- Common earth terminal of a 600 A panelboard: it joins the branch circuits' earth wires to the feeder's, and both to the steel box.
- Mounting: two M8 studs, 170 mm apart, stand 38 mm out of the flat back of the box. Washer and nut take 8.8 mm of that; the washer is 18 mm wide.
- Twelve branch earths, up to 6.6 mm over bare strands.
- Two feeder earths, one for each parallel cable set, up to 10 mm over bare strands; 42 mm² if copper.
- Wires lie parallel to the back, square to the line of the studs. Each is clamped separately, from the front.
- It carries current only in an earth fault, until the protection upstream clears.
- Dry indoor air. 1,000 a year.

Fourteen wires need separate clamps on one solid conductor, bonded directly to the box. A length of flat 6061-T6 bar, 190 x 20 x 25 mm, is sawn, drilled, tapped and tinned.

Twelve 7 mm bores at 10 mm pitch take the branch earths under M6 screws. That leaves 3 mm of metal between bores. An 11 mm bore outside each end of the row takes a feeder earth under an M10 screw, 17 mm from a mounting stud.

The bores lie at two heights. Branch bores are 15 mm above the back, which leaves 6.5 mm of thread over them. At that height a feeder bore would leave only 4.5 mm for its M10 screw; at 10 mm it leaves 9.5.

The smallest section is at a feeder bore: 20 x (25 - 11) - 10 x 9.5 = 185 mm², over four times the 42 mm² of its copper wire. The 25 mm height, with washer and nut, stays within the studs' 38 mm.

CAD program (FreeCAD, mm):

```python
"""Ground bar. Joins the branch earths to the feeder's, and is bonded to the box on two studs"""

import FreeCAD as App
import Part
from FreeCAD import Vector

CLEARANCE = {4: 4.5, 5: 5.5, 6: 6.6, 8: 9, 10: 10.5}  # ISO 273 holes, by screw
GROUND_L = 190
GROUND_W = 20
GROUND_H = 25
GROUND_FIX = 170
BRANCH_WAYS, FEEDER_WAYS = (12, 10, 7, 15, 6), (2, 136, 11, 10, 10)
GROUND_STUD = (8, 40)


def spaced(count, pitch):
    """Evenly spaced places about 0."""
    return [pitch * (i - (count - 1) / 2) for i in range(count)]


bar = Part.makeBox(GROUND_L, GROUND_W, GROUND_H, Vector(-GROUND_L / 2, -GROUND_W / 2, 0))
for count, pitch, bore, z, screw in (BRANCH_WAYS, FEEDER_WAYS):
    for x in spaced(count, pitch):
        bar = bar.cut(Part.makeCylinder(bore / 2, 2 * GROUND_W, Vector(x, -GROUND_W, z), Vector(0, 1, 0)))
        bar = bar.cut(Part.makeCylinder(screw / 2, GROUND_H - z, Vector(x, 0, z)))
for x in spaced(2, GROUND_FIX):
    bar = bar.cut(Part.makeCylinder(CLEARANCE[GROUND_STUD[0]] / 2, GROUND_H + 2, Vector(x, 0, -1)))

result = bar
Part.show(result)
```
